- Job: shut one stator slot after winding, so that no wire can work out through the mouth toward the rotor, which runs 0.7 mm inside the stator's bore.
- Position: it lies on the two lips of the slot liner, 27.47 mm from the motor's axis. The lips leave a 2.1 mm opening in the middle.
- Room sideways: 7.5 mm between the liner's flanks, less small bends in the corners.
- Room outward: the coils begin 0.5 mm beyond the lips at the flanks, and 1.2 mm beyond them near the middle.
- Slot length with both end insulators: 85 mm.
- It is pushed in from one end, past finished coils, and then potted in epoxy.
- 120 °C in service. Twelve to a motor, 60,000 a year.

With 0.6 mm between lips and wire at its edges, a moulded or shaped wedge has no room. A flat strip of PET laminate, 0.5 mm thick, fits and is cut on a steel-rule die with no further work.

It is 6.8 mm wide. That covers the 2.1 mm opening with 2.35 mm of overlap on each side, and keeps its edges out of the liner's bent corners. Its length of 85 mm closes the slot through both end insulators.

All four corners are cut back by 1.5 mm. This gives the strip a lead past the coils, and because both ends are alike it can go in either way round. The film flexes a little as it is pushed home. Once the resin has set, nothing else has to hold it.

The part in CadQuery (millimetres):

```python
"""Slot wedge. Slid in over both lips of the liner after winding; it shuts the slot.

Drawn about its own middle: x along the slot, z = 0 on the lips, z pointing away from the motor's axis.
"""

import cadquery as cq

SHEET, SHEETS = 0.5, 160
STACK = SHEET * SHEETS
WEDGE_T = 0.5
WEDGE_W = 6.8
WEDGE_LEAD = 1.5
INSULATOR_T = 2.5

LINER_L = STACK + 2 * INSULATOR_T

result = (
    cq.Workplane("XY")
    .box(LINER_L, WEDGE_W, WEDGE_T, centered=(True, True, False))
    .edges("|Z")
    .chamfer(WEDGE_LEAD)
)
```
